Design the short shaft that takes torque from a strain-wave gear's flexible cup to a coupling. Distances run down from the face that the cup sits on.

- Cup: 10 mm bore, boss 27.2 mm across and 3 thick, six 5.5 mm holes on a 19 mm circle. It must run true with the bearing.
- Crossed-roller bearing, 30 × 41 × 5, from 6 to 11 mm down. Its inner ring is clamped without play, from the cup's side.
- Lip seal for an 18 mm shaft, from 15.5 to 18.5 mm down. Grease above, dry below.
- Housing: 37.5 mm bore from 11 to 14 mm down, then a 22 mm bore to the seal.
- Coupling's clamp hub: 17 mm bore with a keyway, from 19 to 32 mm down; key 5 × 5 × 14.
- Torque: 24 N·m in a stall, 50 N·m at the end stops.
- Sixty a year.

The weakest section is the 17 mm end, where the keyseat is 3 mm deep. Taken as a 14 mm round it sees 93 MPa at 50 N·m, which pre-hardened 42CrMo4 bears easily, with no hardening after turning.

Diameters step up from the coupling: 17 mm, an 18 mm seal land, then a collar of 33.5 mm that the bearing's inner ring is pressed against. The journal is 30.01 mm, slightly tight, with an undercut so that the ring reaches the collar. Above it the shaft carries an M30 × 1 thread for a ring nut, which goes on from the cup's side.

The cup is centred on a 10 mm pilot, 2.5 mm long, and held by six M5 screws. Their threads leave 2.25 mm of metal to the relief below the M30 thread. Pilot, cup face and journal are turned in one chucking, and pilot, journal and seal land are then ground in one setting, together with the faces that the cup and the bearing's inner ring sit against. That keeps the cup in line with the bearing.

CAD program (build123d, mm):

```python
"""Reducer shaft, drawn with z = 0 on the face that the cup sits on and z rising toward the cup.

The values named _Z count up from the machine's mounting face, 89.5 mm below that face."""

import math
from build123d import *

SLIP = 0.04  # comes off a spigot or shaft
JOURNAL = 0.01  # goes on the bearing's ground journal, k5
LEAD = 0.5  # lead-in chamfer
EDGE = 0.3  # broken edge
PITCH = {2.5: 0.45, 3: 0.5, 4: 0.7, 5: 0.8, 6: 1}
ROLLER_BEARING = (30, 41, 5)  # crossed rollers
OUTPUT_SEAL = INPUT_SEAL = (18, 24, 3)
STUB_KEY = (5, 14)
KEY_DEPTH = {6: 3.5, 5: 3, 3: 1.8}
SHAFT_END_D = 17
BULKHEAD_Z = 71
ROLLER_Z = 78.5
ROLLER_SHOULDER_D = 33.5
UNDERCUT_W = 1
UNDERCUT = 0.6
RING_PITCH = 1
RING_RELIEF_W = 2
RING_NUT_Z = ROLLER_Z + ROLLER_BEARING[2]
RING_RELIEF_Z = RING_NUT_Z - LEAD  # the journal ends short of the inner ring's face, so that the nut bears on the ring alone
STUB_Z, STUB_KEY_Z, STUB_END_D, STUB_FLANGE_Z, STUB_PILOT_L = 54.5, 63, SHAFT_END_D, 76, 2.5
FLEX_Z = 89.5
FLEX_BORE = 10
FLEX_SCREWS, FLEX_THREAD_DEPTH = (9.5, 6, 0), 6.3
ROLLER_JOURNAL = ROLLER_BEARING[0] + JOURNAL
JOURNAL_UNDERCUT_D = ROLLER_BEARING[0] - UNDERCUT
JOURNAL_RELIEF_D = ROLLER_BEARING[0] - 1.5 * RING_PITCH
UNDERCUT_END, RING_THREAD_Z = ROLLER_Z + UNDERCUT_W, RING_RELIEF_Z + RING_RELIEF_W
STUB_PROFILE = [(d, z - FLEX_Z, *c) for d, z, *c in [
    (STUB_END_D - SLIP, STUB_Z, LEAD), (STUB_END_D - SLIP, BULKHEAD_Z - EDGE), (OUTPUT_SEAL[0], BULKHEAD_Z + LEAD), (OUTPUT_SEAL[0], STUB_FLANGE_Z),
    (ROLLER_SHOULDER_D, STUB_FLANGE_Z, EDGE), (ROLLER_SHOULDER_D, ROLLER_Z), (JOURNAL_UNDERCUT_D, ROLLER_Z), (JOURNAL_UNDERCUT_D, UNDERCUT_END),
    (ROLLER_JOURNAL, UNDERCUT_END), (ROLLER_JOURNAL, RING_RELIEF_Z), (JOURNAL_RELIEF_D, RING_RELIEF_Z), (JOURNAL_RELIEF_D, RING_THREAD_Z),
    (ROLLER_BEARING[0], RING_THREAD_Z), (ROLLER_BEARING[0], FLEX_Z, 0.7), (FLEX_BORE, FLEX_Z), (FLEX_BORE, FLEX_Z + STUB_PILOT_L, LEAD)]]
DOWN = (Align.CENTER, Align.CENTER, Align.MAX)


def polar(r, angle):
    return r * math.cos(math.radians(angle)), r * math.sin(math.radians(angle))


def pattern(r, count, first):
    return [polar(r, first + 360 * k / count) for k in range(count)]


def chamfered(profile, inside=False):
    """A profile's (diameter, z) points with each chamfer drawn out."""
    to_face = -1 if not inside else 1
    points = [(profile[0][0] + to_face, profile[0][1]), *profile, (profile[-1][0] + to_face, profile[-1][1])]
    out = []
    for before, (d, z, *chamfer_size), after in zip(points, points[1:], points[2:]):
        for d1, z1, *_ in (before, after) if chamfer_size else ():
            share = chamfer_size[0] / math.hypot((d1 - d) / 2, z1 - z)
            out.append((d + (d1 - d) * share, z + (z1 - z) * share))
        if not chamfer_size:
            out.append((d, z))
    return out


def half_section(outside, bore=None):
    """The half section of a turned piece, for revolve."""
    inner = chamfered(bore, inside=True) if bore else [(0, outside[0][1]), (0, outside[-1][1])]
    with BuildSketch(Plane.XZ, mode=Mode.PRIVATE) as section:
        Polygon(*[(d / 2, z) for d, z in chamfered(outside) + inner[::-1]], align=None)
    return section.sketch


def mouth(z, x=0, y=0, way=(0, 0, 1)):
    """The face that holes are drilled into; way points out of it."""
    return Location(Plane((x, y, z), z_dir=way))


def from_above(z, places):
    return Locations(*[mouth(z, x, y) for x, y in places])


def drilled(d, depth):
    Cylinder(d / 2, depth, align=DOWN, mode=Mode.SUBTRACT)


def tapped_blind(d, depth):
    drilled(d, depth)
    drilled(d - PITCH[d], depth + 2 * PITCH[d])


def keyseat(key, shaft_d, z):
    """A round-ended seat for a DIN 6885 key on the +x side of a shaft."""
    with BuildSketch(Plane.YZ.offset(shaft_d / 2 - KEY_DEPTH[key[0]]), mode=Mode.PRIVATE) as seat:
        with Locations((0, z)):
            SlotOverall(key[1], key[0], rotation=90)
    extrude(seat.sketch, amount=key[0], mode=Mode.SUBTRACT)


with BuildPart() as shaft:
    revolve(half_section(STUB_PROFILE), Axis.Z)
    keyseat(STUB_KEY, STUB_END_D, STUB_KEY_Z - FLEX_Z)
    with from_above(0, pattern(*FLEX_SCREWS)):
        tapped_blind(5, FLEX_THREAD_DEPTH)

result = shaft.part
```
